This bush guides a polished 25 mm stainless rod where it leaves the ram's tube. It also sets the end of the stroke: a buffer on the rod, 30 mm across, must meet it 59 mm inside the tube.

Zero is the tube's front face, forward positive. The cap has a 31 mm bore, with a wiper whose back is at +6 mm and needs support. The cap's inner face round that bore is at +2.8 mm, and the cavity behind it is 46 mm wide. The tube has a 4 mm rib on the left and right, starting 19.5 mm off the axis.

At full reach the gate's bracket holds up about 15 N of the ram's weight 550 mm ahead, and the rod's other guide is 87 mm behind. If a limit switch fails, the buffer pushes forward with 2,500 N. Grease, damp, -20 to +50 °C; 4,000 a year.

Sliding on polished steel with little grease suits acetal, and moulding makes guide, flange and stop in one piece.

Only 12 mm of the bore is held parallel, at 25.2 mm. The bracket's 15 N loads it with at most 15 N × 637 / 87 = 110 N, or 0.4 MPa. Behind that land the bore widens with 0.6° of draft, so the core pin draws and the rod runs free.

The sleeve reaches back 59 mm to meet the buffer. Its end face carries 2,500 N at about 21 MPa. The load passes through a 2.6 mm flange into the cap.

The flange has two ears, 45 mm across, caught between the cap and the tube's ribs with 0.2 mm of float, so no screws are needed. In front, the 30.9 mm body fills the cap's bore and backs the wiper. The mould parts through the flange, and the outside drafts both ways from there.

The model, in build123d:

```python
"""Rod bush. Guides the rod and stops its buffer; the flange's ears are trapped between the cap and the tube's ribs."""

import math
from build123d import *

STROKE = 400
FRONT_BEARING, FRONT_BEARING_X = (17, 35, 14), 161  # 3003, double-row angular contact, 6.2 kN static; it takes the thrust both ways
RETAINER_PILOT_AT = 6.2
RETAINER_PILOT_L = 3.8
TUBE_END = 703
CAP_T = 7
CAP_BOSS_D = 37
CAP_BOSS_L = 5
WIPER_L = 4
CAP_LIP_T = 2
BUSH_D, BUSH_BORE, BUSH_LAND, BUSH_FLOAT, BUSH_FLANGE_T, BUSH_EARS, BUSH_EAR_W = 30.9, 25.2, 12, 0.2, 2.6, 45, 12
NUT_FLANGE_T = 4
SHOE_L = 25
BUFFER_L = 15
EDGE = 0.5
FINE_DRAFT = 0.6
SOCKET_X = FRONT_BEARING_X + FRONT_BEARING[2]
BUFFER_X = SOCKET_X + RETAINER_PILOT_AT + RETAINER_PILOT_L
NUT_X = BUFFER_X + BUFFER_L
SHOE_X = NUT_X + NUT_FLANGE_T
ROD_X = SHOE_X + SHOE_L
BUSH_SLEEVE_L = TUBE_END - (ROD_X + BUFFER_L + STROKE)
WIPER_AT = CAP_T + CAP_BOSS_L - CAP_LIP_T - WIPER_L
BUSH_WAIST = BUSH_FLOAT + BUSH_FLANGE_T / 2


def slope(degrees):
    return math.tan(math.radians(degrees))


def turned(outline):
    """The solid of revolution about Z with this outline of (diameter, z) corners."""
    with BuildPart() as part:
        with BuildSketch(Plane.XZ):
            Polygon(*[(d / 2, z) for d, z in outline], align=None)
        revolve(axis=Axis.Z)
    return part.part


def post(x, y, d, z0, z1, draft):
    """An upright cone, d across at z0, that narrows toward z1 by the draft."""
    return Pos(x, y, 0) * turned([(0, z0), (d, z0), (d - 2 * abs(z1 - z0) * slope(draft), z1), (0, z1)])


with BuildPart() as bush:
    with BuildSketch(Plane.XY.offset(BUSH_WAIST)) as flange:
        Circle(CAP_BOSS_D / 2)
        Rectangle(BUSH_EARS, BUSH_EAR_W)
        fillet(flange.vertices(), 1.5)
    extrude(amount=BUSH_FLANGE_T / 2, both=True)
    add([post(0, 0, BUSH_D, BUSH_WAIST, end, FINE_DRAFT) for end in (WIPER_AT, -BUSH_SLEEVE_L)])
    add(post(0, 0, BUSH_BORE, WIPER_AT, WIPER_AT - BUSH_LAND, 0), mode=Mode.SUBTRACT)
    add(post(0, 0, BUSH_BORE, WIPER_AT - BUSH_LAND, -BUSH_SLEEVE_L, -FINE_DRAFT), mode=Mode.SUBTRACT)
    chamfer(bush.edges().group_by(Axis.Z)[0].sort_by(SortBy.RADIUS)[0], 0.3)
    chamfer(bush.edges().group_by(Axis.Z)[-1].sort_by(SortBy.RADIUS)[-1], EDGE)

result = bush.part
```
